- Transfers the turn of a small gear motor to a ball screw that closes a robot's gripper.
- Motor shaft: 6 mm, with a 2 mm key that reaches 3.8 from the axis. It ends 8.3 from the bearing wall, which is the datum.
- Mating gear: 26 teeth, module 0.8, 20° pressure angle, on an axis 28.8 away. It runs from 2.8 to 8.3 off the wall.
- Room: a cover 9 from the bearing wall, and a side wall 20 from the motor's axis.
- Torque 0.25 N m, speed about 600 rpm, both ways, with many stops against a gripped part.
- Made in 200 a year. Dry, enclosed.

The spacing and the mating gear settle the teeth: 2 x 28.8/0.8 = 72 in all, so 46 here. The tip diameter is 38.4 mm, which leaves 0.8 mm to the side wall.

The gear is 5.5 mm wide, as wide as its mate, and ends 0.7 mm short of the cover. The tooth force is only 0.25/0.0184 = 14 N. Untreated C45 is ample for that, and it holds the key's edges better than aluminium would. The blank is turned, the keyway broached and the teeth hobbed, which suits 200 a year because no special tool is needed.

The teeth are 0.06 mm thinner than nominal at the pitch circle, so the pair can't bind at this fixed spacing. The bore is 6.04 mm to slide onto the shaft. Retaining compound then holds the gear flush with the shaft's end, as nothing else stops it from creeping along. The keyway is 2.02 wide and reaches 4 mm from the axis, so the key drives by its sides alone.

The part in FreeCAD (millimetres):

```python
"""Motor gear. z = 0 is its face toward the bearing wall, 2.8 off it; +z runs toward the cover."""

import math
import FreeCAD as App
import Part
from FreeCAD import Vector

SLIP = 0.04

GRIP_SHAFT = 6
GRIP_KEYWAY = (2.02, 4)
GEAR_MODULE, GEAR_TEETH, GEAR_W, BACKLASH = 0.8, 46, 5.5, 0.06
BORE_CHAMFER = 0.3


def spur_outline(teeth):
    """20 degree involute teeth, the first centred on x."""
    pitch = GEAR_MODULE * teeth / 2
    base, tip, root = pitch * math.cos(math.radians(20)), pitch + GEAR_MODULE, pitch - 1.25 * GEAR_MODULE

    def involute(r):
        a = math.acos(base / r)
        return math.tan(a) - a

    def half(r):
        return (math.pi * GEAR_MODULE / 2 - BACKLASH) / (2 * pitch) + involute(pitch) - involute(r)

    def spot(r, a):
        return Vector(r * math.cos(a), r * math.sin(a), 0)

    edges = []
    for k in range(teeth):
        at, on = 2 * math.pi * k / teeth, 2 * math.pi * (k + 1) / teeth
        rise, fall = [[spot(r, at + side * half(r)) for r in (root, (root + tip) / 2, tip)] for side in (-1, 1)]
        edges += [
            Part.Arc(*rise).toShape(),
            Part.LineSegment(rise[2], fall[2]).toShape(),
            Part.Arc(*fall[::-1]).toShape(),
            Part.LineSegment(fall[0], spot(root, on - half(root))).toShape(),
        ]
    return Part.Face(Part.Wire(edges))


def spur_gear(teeth, bore):
    gear = spur_outline(teeth).extrude(Vector(0, 0, GEAR_W))
    gear = gear.cut(Part.makeCylinder(bore / 2, GEAR_W))
    # the bore's two rims are the only closed edges
    rims = [e for e in gear.Edges if isinstance(e.Curve, Part.Circle) and len(e.Vertexes) == 1]
    return gear.makeChamfer(BORE_CHAMFER, rims)


GEAR_BORE = GRIP_SHAFT + SLIP

gear = spur_gear(GEAR_TEETH, GEAR_BORE)
keyway = Part.makeBox(GRIP_KEYWAY[1], GRIP_KEYWAY[0], GEAR_W, Vector(0, -GRIP_KEYWAY[0] / 2, 0))

result = gear.cut(keyway)
Part.show(result)
```
